A toy robot's right arm hangs from the torso by this half, which faces the body and must let the arm swing 90° forward and 60° back, hold a pose and survive a 90 N pull and a 0.34 N m twist. Distances are from the shoulder axis and from the arm's seam plane, toward the body: the torso's wall lies at 9.25 to 11.25 mm with a 12.5 mm bore; a rubber ring of 9 mm bore and 2 mm cord is to be squeezed in a 12.4 mm cradle at 14.8 mm; and stop ribs stand 8.75 to 10.7 mm above and below the axis. The torso closes round all this in two halves. The arm's outer half has a screw boss on the axis and a jaw post 14.5 mm forward and 23.5 mm down, which ends at 1.65 mm, and 2.6 × 8 mm tapping screws must get 6 mm into each. Its seam also has a tongue 1.3 mm high, 1 mm in from the outside, and a 2.4 mm peg 39.2 mm forward and 44.2 mm down, which ends at 2.5 mm. The claw's jaw turns 30° on the post, between the two halves: there it is 16.8 mm across and 7.6 mm thick, with a 3.2 mm web in its middle, and its tail reaches 11.4 mm from the post to meet a stop. 60,000 a year.

Since the torso closes round the joint, the arm can end in a flanged spigot that cannot pull out. It is moulded in ABS with the arm's skin. Flange and groove lie across the mould's pull, so two slides form them.

- **Spigot:** 12 mm across, with 0.25 mm of play all round in the bore.
- **Flange:** 17 mm across and 1.9 mm thick, 0.25 mm behind the wall. A 90 N pull shears it at 90 / (π × 12 × 1.9) = 1.3 MPa.
- **Friction:** a groove 9 mm across carries the ring, which stands 13 mm across in the 12.4 mm cradle and so is squeezed 0.3 mm all round.
- **Stops:** a lug 10 mm wide on the flange meets the ribs with up to 0.34 / 0.0078 = 44 N, at the backward end.

The shoulder screw goes down through the hollow spigot onto a 2 mm floor, so the torso hides it. A second well ends on the jaw post, also with a 2 mm floor. Both screws keep 6 mm for the outer half.

The part in CadQuery (millimetres):

```python
"""Right arm inner, from the shoulder axis: y up, z from the seam toward the body. It is drawn as the left arm's, x forward, and mirrored at the end, so that forward is then -x."""

import math
import cadquery as cq

WALL = 2
DRAFT = 1
RIB_DRAFT = 0.6
WINDOW_DRAFT = 3
SHOULDER_R, SHOULDER_IN = 17.3, 9
CAP_PROUD, CAP_FROM, CAP_ARC = 0.7, 50, 125  # the armour cap on top of the shoulder
ELBOW_AT, ELBOW_BEND, ELBOW_R, ELBOW_RIBS = (16.5, -18), 17, 8.3, (202, 220)
CLAW_AT, CLAW_R, CLAW_BORE, CLAW_HALF = (27.5, -38.5), 17.8, 8.3, 10
CLAW_TIP, CLAW_ROOT = 4, 131  # degrees round the ring
TIP_ROUND = 0.8
PIVOT_AT, PIVOT_R, PIVOT_HALF, TONGUE_HALF = (14.5, -23.5), 8.5, 10.5, 4
PLAY = 0.25  # between mouldings that move on each other
LIP, LIP_H, LIP_PLAY, SEAM_GAP = 1, 1.3, 0.08, 0.25  # the tongue of a seam, from the outside; the limbs show a shadow line
PAST = 2  # how far the room of a shell reaches past its seam
CLEAR_D = 2.9
WELL_D, WELL_WALL, WELL_FLOOR = 5.4, 1.3, 2
SPIGOT_R, FLANGE_R, FLANGE_T, LUG_R, SHOULDER_RING_R = 6, 8.5, 1.9, 11.5, 4.5
FLANGE_AT = SHOULDER_IN + WALL + 2 * PLAY
SHOULDER_RING_AT = FLANGE_AT + FLANGE_T + 1.4
SHOULDER_LUG = (-6, 4)
WEB_HALF = 1.6
JAW_OPENS = 30
TAIL_AT = 222
TAIL_R = 11.4


def slope(degrees):
    return math.tan(math.radians(degrees))


def polar(radius, degrees, about=(0, 0)):
    return about[0] + radius * math.cos(math.radians(degrees)), about[1] + radius * math.sin(math.radians(degrees))


def outline(workplane, corners):
    """A closed wire through the corners, each rounded by its radius."""
    ends = []
    for before, corner, after in zip([corners[-1], *corners], corners, [*corners[1:], corners[0]]):
        here = cq.Vector(*corner[:2])
        back = (cq.Vector(*before[:2]) - here).normalized()
        on = (cq.Vector(*after[:2]) - here).normalized()
        radius = corner[2] if len(corner) > 2 else 0
        if radius:
            half = math.acos(max(-1, back.dot(on))) / 2
            leg = radius / math.tan(half)
            middle = here + (back + on).normalized() * (radius / math.sin(half) - radius)
            ends.append((here + back * leg, middle, here + on * leg))
        else:
            ends.append((here,))
    wire = workplane.moveTo(ends[0][0].x, ends[0][0].y)
    for k, end in enumerate(ends):
        if k:
            wire = wire.lineTo(end[0].x, end[0].y)
        if len(end) > 1:
            wire = wire.threePointArc(end[1].toTuple(), end[2].toTuple())
    return wire.close()


def grown(corners, by):
    """The same outline, larger all round."""
    area = sum(a[0] * b[1] - a[1] * b[0] for a, b in zip(corners, [*corners[1:], corners[0]]))
    way = 1 if area > 0 else -1
    out = []
    for before, corner, after in zip([corners[-1], *corners], corners, [*corners[1:], corners[0]]):
        into = (cq.Vector(*corner[:2]) - cq.Vector(*before[:2])).normalized()
        on = (cq.Vector(*after[:2]) - cq.Vector(*corner[:2])).normalized()
        shift = way * by / (1 + into.dot(on))
        radius = max(corner[2] + by * math.copysign(1, way * into.cross(on).z), 0.3) if len(corner) > 2 and corner[2] else 0
        out.append((corner[0] + (into.y + on.y) * shift, corner[1] - (into.x + on.x) * shift, radius))
    return out


def oblong(x0, x1, y0, y1):
    return [(x0, y0), (x1, y0), (x1, y1), (x0, y1)]


def prism(corners, z0, z1, draft=0):
    """The outline stands at z0 and widens toward z1 by the draft, which is for sharp corners only."""
    if not draft:
        return outline(cq.Workplane("XY", origin=(0, 0, z0)), corners).extrude(z1 - z0)
    near = [(c[0], c[1], z0) for c in corners]
    far = [(c[0], c[1], z1) for c in grown(corners, abs(z1 - z0) * slope(draft))]
    count = len(corners)
    sides = [[near[k], near[(k + 1) % count], far[(k + 1) % count], far[k]] for k in range(count)]
    faces = [cq.Face.makeFromWires(cq.Wire.makePolygon([cq.Vector(*p) for p in points], close=True)) for points in [near, far, *sides]]
    return cq.Workplane(obj=cq.Solid.makeSolid(cq.Shell.makeShell(faces)))


def peg(x, y, z0, z1, d, draft):
    """A round boss, pin or hole of diameter d at z0, which widens toward z1 by the draft."""
    length = abs(z1 - z0)
    return cq.Workplane(obj=cq.Solid.makeCone(d / 2, d / 2 + length * slope(draft), length, cq.Vector(x, y, z0), cq.Vector(0, 0, math.copysign(1, z1 - z0))))


def turned(profile, start=0, arc=360):
    """A profile of (radius, z) revolved about z."""
    return outline(cq.Workplane("XZ"), profile).revolve(arc, (0, 0, 0), (0, 1, 0)).rotate((0, 0, 0), (0, 0, 1), start)


def deeper(body, z=0):
    return body.intersect(cq.Workplane("XY", origin=(0, 0, z)).box(300, 300, 100, centered=(True, True, False)))


def seam_band(skin, outside, inside, z0, z1):
    """A band that follows the seam of a half body, from so far inside its outline to so far."""
    rim = max(skin.faces("<Z").vals(), key=lambda face: face.Area()).outerWire()

    def splined(edge):
        if edge.geomType() in ("LINE", "CIRCLE"):
            return edge
        n = 4 + round(edge.Length())
        return cq.Edge.makeSpline([edge.positionAt(k / n) for k in range(n + 1)])

    outer, inner = (cq.Wire.assembleEdges([splined(edge) for edge in rim.offset2D(-by)[0].Edges()]) for by in (outside, inside))
    band = cq.Solid.extrudeLinear(outer, [inner], cq.Vector(0, 0, z1 - z0))
    return cq.Workplane(obj=band).translate((0, 0, z0))


def rebate(skin):
    return seam_band(skin, LIP - LIP_PLAY, WALL + 0.6, -1, LIP_H + 0.2)


def well(x, y, z0, z1):
    """The tube down which a screw is driven."""
    return peg(x, y, z0, z1, WELL_D + 2 * WELL_WALL, RIB_DRAFT)


def well_hole(x, y, z0, z1):
    radius = WELL_D / 2
    return turned([(0, -2), (CLEAR_D / 2, -2), (CLEAR_D / 2, WELL_FLOOR), (radius, WELL_FLOOR), (radius + (z1 - z0) * slope(RIB_DRAFT), z1 - z0), (0, z1 - z0)]).translate((x, y, z0))


def shoulder_profile():
    return [(0, -6), (SHOULDER_R + 0.45, -6), (SHOULDER_R - 0.7, SHOULDER_IN, 2.5), (0, SHOULDER_IN)]


def claw_profile():
    return [(CLAW_BORE - 0.3, -6), (CLAW_R + 0.45, -6), (CLAW_R - 0.8, CLAW_HALF, 3.2), (CLAW_BORE + 0.5, CLAW_HALF, 2)]


def jaw_sector():
    """The part of the claw's ring that moves."""
    return [CLAW_AT, *(polar(30, angle, CLAW_AT) for angle in (CLAW_TIP, (CLAW_TIP + CLAW_ROOT) / 2, CLAW_ROOT))]


def arm_body(wall=0):
    """Half of an arm: shoulder, elbow and the fixed jaw of the claw; or the room inside."""
    first, *rim, last = grown(shoulder_profile(), -wall)
    shoulder = turned([(0, *first[1:]), *rim, (0, *last[1:])], 90)
    elbow = (
        cq.Workplane("XZ")
        .moveTo(ELBOW_BEND, 0)
        .circle(ELBOW_R - wall)
        .revolve(122, (0, 0, 0), (0, 1, 0))
        .rotate((0, 0, 0), (0, 0, 1), 140)
        .translate((*ELBOW_AT, 0))
    )
    claw = (
        turned(grown(claw_profile(), -wall), 60)
        .translate((*CLAW_AT, 0))
        .cut(prism(grown(jaw_sector(), wall), 0, 12, DRAFT))
        .cut(prism(grown(jaw_sector(), wall), 0, -6))
    )
    pivot = turned([(0, -4), (PIVOT_R + 0.15 - wall, -4), (PIVOT_R - 0.2 - wall, PIVOT_HALF - wall, 0.5 if wall else 1.5), (0, PIVOT_HALF - wall)]).translate((*PIVOT_AT, 0))
    return deeper(shoulder.union(elbow).union(claw).union(pivot), -PAST if wall else 0)


def arm_skin(body):
    # The rim of the face on which the two jaws meet
    middle = (*polar((CLAW_R + CLAW_BORE) / 2, CLAW_TIP, CLAW_AT), CLAW_HALF / 2)
    arm = body.faces(cq.selectors.NearestToPointSelector(middle)).edges("not <Z").fillet(TIP_ROUND)
    cap = [(15, -4), (SHOULDER_R + 0.45 + CAP_PROUD, -6), (SHOULDER_R - 0.7 + CAP_PROUD, SHOULDER_IN - 1, 1.5), (15, SHOULDER_IN - 1)]
    arm = arm.union(deeper(turned(cap, CAP_FROM, CAP_ARC)))
    for angle in ELBOW_RIBS:
        rib = (
            cq.Workplane("XY", origin=(ELBOW_BEND, 0, 0))
            .moveTo(ELBOW_R - 0.5, 0)
            .circle(1.7)
            .revolve(180, (0, 0, 0), (0, -1, 0))
            .rotate((0, 0, 0), (0, 0, 1), angle)
            .translate((*ELBOW_AT, 0))
        )
        arm = arm.union(rib)
    return arm


CLAW_PEG = polar((CLAW_R + CLAW_BORE) / 2, CLAW_TIP - 30, CLAW_AT)


def jaw_stop():
    """A rib from the claw's ring, whose end the jaw's tail meets."""
    return prism(oblong(TAIL_R - 2, TAIL_R - 0.2, 0.03, 8.5), 0, 12, RIB_DRAFT).rotate((0, 0, 0), (0, 0, 1), TAIL_AT + JAW_OPENS).translate((*PIVOT_AT, 0))


def tongue_room():
    return peg(*PIVOT_AT, TONGUE_HALF, -3, 2 * (PIVOT_R + PLAY), WINDOW_DRAFT)


def make_left_arm_inner():
    """It carries the shoulder's spigot, with a flange, a stop lug and the groove of a friction ring."""
    back, end = FLANGE_AT + FLANGE_T, SHOULDER_RING_AT + 1.3
    claw_rib = prism(oblong(-4, 4, -2.3, 2.3), 0, 12, RIB_DRAFT).rotate((0, 0, 0), (0, 0, 1), CLAW_TIP - 30).translate((*CLAW_PEG, 0))
    room = arm_body(WALL).cut(well(0, 0, 0, 12)).cut(jaw_stop()).cut(claw_rib)
    spigot = turned([(0, SHOULDER_IN - 1), (SPIGOT_R, SHOULDER_IN - 1), (SPIGOT_R, FLANGE_AT), (FLANGE_R, FLANGE_AT), (FLANGE_R, back), (SHOULDER_RING_R, back), (SHOULDER_RING_R, end), (SHOULDER_RING_R + 0.6, end),
                     (SHOULDER_RING_R + 0.6, end + 0.6), (SHOULDER_RING_R, end + 1.2), (0, end + 1.2)], 90)
    lug = prism(oblong(SPIGOT_R - 1, LUG_R + 1, *SHOULDER_LUG), FLANGE_AT, back).intersect(cq.Workplane("XY").circle(LUG_R).extrude(end))
    body = arm_body()
    return (
        arm_skin(body)
        .cut(room)
        .cut(rebate(body))
        .cut(seam_band(body, -2, WALL, -1, SEAM_GAP))
        .cut(tongue_room())
        .union(well(*PIVOT_AT, WEB_HALF + 0.05, PIVOT_HALF - 1))
        .union(spigot)
        .union(lug)
        .cut(well_hole(0, 0, 0, 20))
        .cut(well_hole(*PIVOT_AT, WEB_HALF + 0.05, 12))
        .cut(peg(*CLAW_PEG, 7.5, -1, 2.4, RIB_DRAFT))
    )


result = make_left_arm_inner().mirror("YZ")
```
